- Closes the back of a robot's fixed head. It is wiped daily and sometimes knocked.
- Datum: waist centre, in line with the neck; −y forward, z up.
- Front half of the head: meets this one at y = 0 on an oval about 199 mm wide, from 64 mm below z = 414 to 68 mm above it, with a 4 mm crest on top.
- That half has two 6.3 mm sockets with M3 threads at (±45, 462), their floors at y = −1.7.
- Sheet bracket inside: rear face at y = −36, clearance holes at (±83, 414). The front half's M3 threads lie against the sheet's front face.
- Neck collar: 56 mm across, on the z axis, up to z = 358.
- Carrying handle below: top at z = 358, y from 61 to 71. Stay at least 10 mm above it.
- Quantity: 100 a year.

The sheet bracket is the only firm thing to hold on to, and it lies 36 mm in front of the seam. So two posts run forward to it from the shell's back. Their screws clamp the sheet between this shell and the front half, which fixes both at once.

Two more screws near the crown close the seam. There, 6 mm spigots enter the front half's sockets and line up the edges. All four heads sit deep in 6.2 mm wells at the back, away from the face.

With deep posts, a domed skin and 100 a year, powder-printed PA12 needs no mould. Paint gives a surface that can be wiped. The wall is 2 mm.

The dome reaches back to y = 76 and rises as it goes, which leaves about 15 mm above the handle. A 57 mm hole, half of it in this shell, clears the neck collar by 0.5 mm.

CAD program (CadQuery, mm):

```python
"""Head back shell."""

import math
import cadquery as cq

CLEARANCE = {2: 2.4, 2.5: 2.9, 3: 3.4, 4: 4.5, 6: 6.6}
WALL, SEAM, POST, POST_FLOOR, WELL, POST_PILOT = 2, 0.4, 9, 3, 6.2, 1.5
HEAD_Z, HEAD_CREST = 414, 4  # the head's rows run forward, and reach down and up
HEAD_ROWS = [(-76, 20, 12, 14, 2.2), (-72, 44, 27, 30, 2.3), (-60, 69, 42, 47, 2.4), (-40, 87, 55, 60, 2.5), (-12, 98, 63, 67, 2.6), (15, 100, 65, 68, 2.6), (38, 98.5, 64.5, 66.5, 2.7), (50, 95, 62.5, 64, 2.8), (56, 91, 59.5, 60, 2.8)]
NECK_Y = 0
NECK_TOP = 358
NECK_COLLAR = (66, 56)
HEAD_TIES, CROWN_TIES = [(-83, HEAD_Z), (83, HEAD_Z)], [(-45, 462), (45, 462)]
SHEET = 2
HEAD_BRACKET_Y = -38


def polar(radius, angle):
    return radius * math.cos(math.radians(angle)), radius * math.sin(math.radians(angle))


RIM = [360 * k / 32 for k in range(-8, 24)]


def rim(half, ahead, behind, fullness):
    """Points round a superellipse."""
    points = []
    for c, s in (polar(1, a) for a in RIM):
        scale = (abs(c) ** fullness + abs(s) ** fullness) ** (-1 / fullness)
        points.append((half * c * scale, (behind if s > 0 else ahead) * s * scale))
    return points


def closed_curve(points):
    edge = cq.Edge.makeSpline(points, periodic=True, parameters=list(range(len(points) + 1)))
    return cq.Wire.assembleEdges([edge])


def even(rows, count):
    """Rows at even steps, on curves that pass through the given ones and never overshoot them."""
    steps = [math.hypot(b[0] - a[0], max(abs(v - u) for u, v in zip(a[1:-1], b[1:-1]))) for a, b in zip(rows, rows[1:])]
    rates = [[(v - u) / h for u, v in zip(a, b)] for a, b, h in zip(rows, rows[1:], steps)]
    slopes = [rates[0], *([2 * p * q / (p + q) if p * q > 0 else 0 for p, q in zip(a, b)] for a, b in zip(rates, rates[1:])), rates[-1]]
    out = []
    for i in range(count):
        s, k = i * sum(steps) / (count - 1), 0
        while k < len(steps) - 1 and s > steps[k]:
            s, k = s - steps[k], k + 1
        t, h = s / steps[k], steps[k]
        out.append([(1 + 2 * t) * (1 - t) ** 2 * a + t * (1 - t) ** 2 * h * p + t * t * (3 - 2 * t) * b + t * t * (t - 1) * h * q
                    for a, b, p, q in zip(rows[k], rows[k + 1], slopes[k], slopes[k + 1])])
    return out


def crest(x, v):
    return HEAD_CREST * math.exp(-(x / 30) ** 2) * max(0, v / 64)


def skin(grid):
    """The outer body through rings of points, and the room inside its wall."""
    inner = []
    for i, ring in enumerate(grid):
        before, after = grid[max(i - 1, 0)], grid[min(i + 1, len(grid) - 1)]
        normals = [(ring[(k + 1) % len(ring)] - ring[k - 1]).cross(after[k] - before[k]).normalized() for k in range(len(ring))]
        middle = sum(ring, cq.Vector()) * (1 / len(ring))
        way = math.copysign(1, normals[0].dot(ring[0] - middle))
        inner.append([p - n * (way * WALL) for p, n in zip(ring, normals)])
    # flat ends, one wall inside the body's own
    for end, way in ((0, 1), (-1, -1)):
        stop = grid[end][0].y - way * WALL
        last = inner.pop(end)
        while max(way * p.y for p in inner[end]) > way * stop - 0.1:
            last = inner.pop(end)
        flat = [cq.Vector(p.x, stop, p.z) for p in last]
        inner = [flat] + inner if end == 0 else inner + [flat]
    return tuple(cq.Solid.makeLoft([closed_curve(ring) for ring in g]) for g in (grid, inner))


def rods(ties, y, d, length):
    """Round bars that run back from y, one at each tie."""
    return cq.Workplane("XZ", origin=(0, y, 0)).pushPoints(ties).circle(d / 2).extrude(-length)


def screw_wells(ties, y):
    """A sunk seat for a screw whose post stands on a frame."""
    return rods(ties, y - 3, CLEARANCE[3], 10).union(rods(ties, y + POST_FLOOR, WELL, 150 - POST_FLOOR))


TIE_SEAT = -SEAM / 2 - POST_PILOT  # where the two posts of a tie meet

grid = [
    [cq.Vector(x, -row[0], HEAD_Z + v + crest(x, v)) for x, v in rim(*row[1:])]
    for row in even(HEAD_ROWS, 20)
]
outer, inner = skin(grid)

# the hollow head, with posts that run out to its back wall
room = cq.Workplane(obj=inner).cut(rods(HEAD_TIES + CROWN_TIES, 0, POST, 150))
neck = (
    cq.Workplane("XY", origin=(0, NECK_Y, NECK_TOP + 10))
    .circle((NECK_COLLAR[1] + 1) / 2)
    .extrude(-40)
)
head = cq.Workplane(obj=outer).cut(room).cut(neck)

# the half behind the seam
back = cq.Workplane("XZ", origin=(0, SEAM / 2, HEAD_Z)).rect(300, 300).extrude(-150)

spigots = (
    cq.Workplane("XZ", origin=(0, SEAM, 0))
    .pushPoints(CROWN_TIES)
    .circle(6 / 2)
    .extrude(SEAM - TIE_SEAT)
    .faces("<Y")
    .edges()
    .chamfer(0.3)
)

result = (
    head.intersect(back)
    .union(rods(HEAD_TIES, HEAD_BRACKET_Y + SHEET, POST - 0.4, 1 - HEAD_BRACKET_Y - SHEET))
    .union(spigots)
    .cut(screw_wells(CROWN_TIES, TIE_SEAT + 1))
    .cut(screw_wells(HEAD_TIES, HEAD_BRACKET_Y + SHEET))
)
```
